Two servos pitch a humanoid's foot through this gear wheel, which is fixed to the side of the ankle block. The ratio is 53:19, the peak torque 53 N m, the travel 85°.

Datum: the ankle block's outer face, on the pitch axis. That face has six M4 threads on a 48 mm circle and two 3 mm pins on the same circle, midway between screws and opposite each other, standing 4 mm proud. A 25 mm journal comes out through the middle.

The pinions are steel, 19 teeth, module 1.5, profile shift +0.7. Their axes are 54 mm from ours and their teeth lie 2 to 11 mm above the datum face. The lower leg's plate sweeps past at 13 mm. Grease, dust and no cover. We build 20 a year.

The wheel gets 53 teeth with a shift of -0.7, to run with those pinions at 54 mm. It is turned from 7075-T6, drilled, hobbed and hard anodised, which gives a light wheel with a hard skin against steel. The two pin holes are reamed to 3.02 mm and plugged for the anodising: the coat would close them by about 0.03 mm, to 2.99 mm, and the pins would not go in.

A 69 mm boss, 2 mm high, lifts the teeth into line with the pinions, so all 9 mm of face carry load. The wheel ends at 11 mm, 2 mm short of the passing leg plate. From the outside a 63 mm recess goes down to a 4 mm web. There the M4 screw heads lie below the wheel's face, clear of the passing leg plate.

The journal takes the middle of the block's face, so the two pins centre the wheel. If they took all the torque, each would see 53 / 0.048 = 1.1 kN, or 156 MPa in shear. The 30 mm bore clears the journal by 2.5 mm all round. The web also has a ring of 24 small holes.

With no cover, both meshes can draw in a finger: at the 39.75 mm pitch radius each pinion pushes with 53 / 0.03975 / 2 = 0.67 kN. So we ask the lower leg's designer for a guard, fixed to the leg, that follows the pinions and the wheel's teeth beside them 0.8 mm off the tooth tips. Its wall runs 17.6 mm from each pinion's axis and 41 mm from ours, and reaches out to 12.5 mm above the datum, 0.5 mm short of the leg plate. Nothing on the wheel stands out past its tooth tips at 40.2 mm, so it turns freely inside. The robot must not run until this guard is on.

CAD program (build123d, mm):

```python
"""Ankle wheel."""

import math
from collections import namedtuple
from build123d import *

def polar(radius, angle):
    return radius * math.cos(math.radians(angle)), radius * math.sin(math.radians(angle))


def bolt_circle(d, count, start=0):
    return [polar(d / 2, start + k * 360 / count) for k in range(count)]


CLEAR = {2: 2.4, 2.5: 2.9, 3: 3.4, 4: 4.5, 5: 5.5}
DOWEL_SLIP = 3.02
Stage = namedtuple("Stage", "module pinion wheel face hub shift")  # shift: of the pinion's profile, in modules; the wheel's is the opposite
LEG_STAGE = Stage(1.5, 19, 53, 9, 4, 0.7)
BACKLASH = 0.1  # off each tooth; the coat takes 0.03 of it
WHEEL_WEB, WHEEL_RECESS, WHEEL_BOSS_D, WHEEL_BORE = 4, 63, 69, 30
WHEEL_RING = bolt_circle(58, 24, 7.5)
WHEEL_BOSS = 2  # lifts the teeth off the block's face, into line with the pinions
FLANGE_CIRCLE = 48
FLANGE, WHEEL_DOWELS = bolt_circle(FLANGE_CIRCLE, 6), bolt_circle(FLANGE_CIRCLE, 2, 90)
X, Y, Z = Vector(1, 0, 0), Vector(0, 1, 0), Vector(0, 0, 1)
ON_FLOOR = (Align.CENTER, Align.CENTER, Align.MIN)
HANGING = (Align.CENTER, Align.CENTER, Align.MAX)


def at(point, z=Z, x=None):
    """A place with its z axis along z. Unless x is given, its x axis is X, or Y where z lies along X."""
    return Plane(point, x_dir=x or (Y if abs(Vector(z).X) > 0.9 else X), z_dir=z).location


def teeth(module, count, shift=0):
    """Involute teeth of 20 degrees, one of them on +x."""
    pitch_r = module * count / 2
    base, flank = pitch_r * math.cos(math.radians(20)), pitch_r + shift * module
    root, tip, thick = flank - 1.25 * module, flank + module, module * (math.pi / 2 + 2 * shift * math.tan(math.radians(20))) - BACKLASH
    involute = lambda r: math.tan(math.acos(base / r)) - math.acos(base / r)
    half = lambda r: math.degrees(thick / (2 * pitch_r) + involute(pitch_r) - involute(max(r, base)))
    with BuildSketch(mode=Mode.PRIVATE) as sketch:
        edges = []
        for k in range(count):
            middle = k * 360 / count
            up, down = ([polar(r, middle + s * half(r)) for r in (root, flank, tip)] for s in (-1, 1))
            edges += [Edge.make_three_point_arc(*up), Edge.make_line(up[2], down[2]), Edge.make_three_point_arc(*down[::-1]),
                      Edge.make_line(down[0], polar(root, middle + 360 / count - half(root)))]
        add(Face(Wire(edges)))
    return sketch.sketch


def holes(spots, d):
    with Locations(*spots):
        Hole(d / 2)


def bores(points, out, d, depth):
    with Locations(*[at(p, out) for p in points]):
        Cylinder(d / 2, depth, align=HANGING, mode=Mode.SUBTRACT)


def flange_seat(bore, hole):
    holes([(0, 0)], bore)
    holes(FLANGE, hole)


def wheel_teeth(stage):
    return teeth(stage.module, stage.wheel, -stage.shift)


def wheel_body():
    """It lies on its boss, which brings its teeth in line with the pinion's."""
    Cylinder(WHEEL_BOSS_D / 2, WHEEL_BOSS, align=ON_FLOOR)
    extrude(Pos(0, 0, WHEEL_BOSS) * wheel_teeth(LEG_STAGE), LEG_STAGE.face)
    bores([(0, 0, WHEEL_WEB)], -Z, WHEEL_RECESS, LEG_STAGE.face)
    flange_seat(WHEEL_BORE, CLEAR[4])
    holes(WHEEL_RING, 3.5)
    holes(WHEEL_DOWELS, DOWEL_SLIP)


with BuildPart() as wheel:
    wheel_body()

result = wheel.part
```
